Two microphones must sit close behind the face of a desk robot, one on each side of its display, joined by one circuit. Datum: midpoint between the two sound axes.
- Sound axes at ±17.95 mm. A rubber seal with a face 3.7 mm square presses on the front there.
- The microphones, 3.5 x 2.65 mm, hear through their undersides and are soldered behind.
- At each end, two ribs stand 6.6 mm apart and start 15.85 mm from the datum; their inner corners are rounded to 0.5 mm. The case's wall closes the room at 21.2 mm.
- The display's flat back is 0.2 mm in front.
- A lead socket 7 mm wide and 4.25 mm long needs a place in the middle.
- Behind, the way between the clamping rails is 10.2 mm high.
- Behind each end, two more ribs hold the board against the seal's push. They touch it over 4 x 1.1 mm each, centred 2.3 mm above and below the sound axis.
- 50,000 a year.

The seals need a flat front, so all parts go on the rear and the sound passes through the board. It is FR4, etched and routed, 0.8 mm thick: a thin board keeps the sound's path short.

The ends are tongues 6.4 mm wide that slide between the ribs with about 0.1 mm a side. They reach 19.9 mm from the centre, just past the seals' faces, which end at 19.8.

The middle is 31.5 x 9.2 mm. It carries the socket, and its shoulders stop against the ribs' ends, which places the board sideways to 0.1 mm. All corners are 0.5 mm, so the inside ones match the rounded ribs.

A 0.5 mm hole on each sound axis lies in the middle of its seal and feeds the microphone behind it. The ribs that press on the rear pass the microphone with 0.4 mm a side; no other part may be soldered where they touch.

The part in FreeCAD (millimetres):

```python
"""Microphone board."""

import FreeCAD as App
import Part
from FreeCAD import Vector

ROOT_R = 0.5
CLOSE_PLAY = 0.1  # round the display and beside the seals
DISPLAY_W = 31.5
DISPLAY_GASKET_W = DISPLAY_W + 2 * CLOSE_PLAY
SEAL_W = 4
SEAL_L = 6.4
SEAL_U = DISPLAY_GASKET_W / 2 + CLOSE_PLAY + SEAL_W / 2
MIC_BOARD_W = 39.8
MIC_BOARD_H = 9.2
MIC_BOARD_T = 0.8
MIC_PORT_D = 0.5


def both(u, v):
    return [(-u, v), (u, v)]


# A strip behind the display. Its tongues lie between the ribs, with a sound hole over each seal
strip = Part.makeBox(DISPLAY_W, MIC_BOARD_H, MIC_BOARD_T, Vector(-DISPLAY_W / 2, -MIC_BOARD_H / 2, 0))
tongues = Part.makeBox(MIC_BOARD_W, SEAL_L, MIC_BOARD_T, Vector(-MIC_BOARD_W / 2, -SEAL_L / 2, 0))
board = strip.fuse(tongues).removeSplitter()
corners = [e for e in board.Edges if e.BoundBox.ZLength > MIC_BOARD_T / 2]
board = board.makeFillet(ROOT_R, corners)
for u, v in both(SEAL_U, 0):
    board = board.cut(Part.makeCylinder(MIC_PORT_D / 2, MIC_BOARD_T + 2, Vector(u, v, -1)))

result = board
Part.show(result)
```
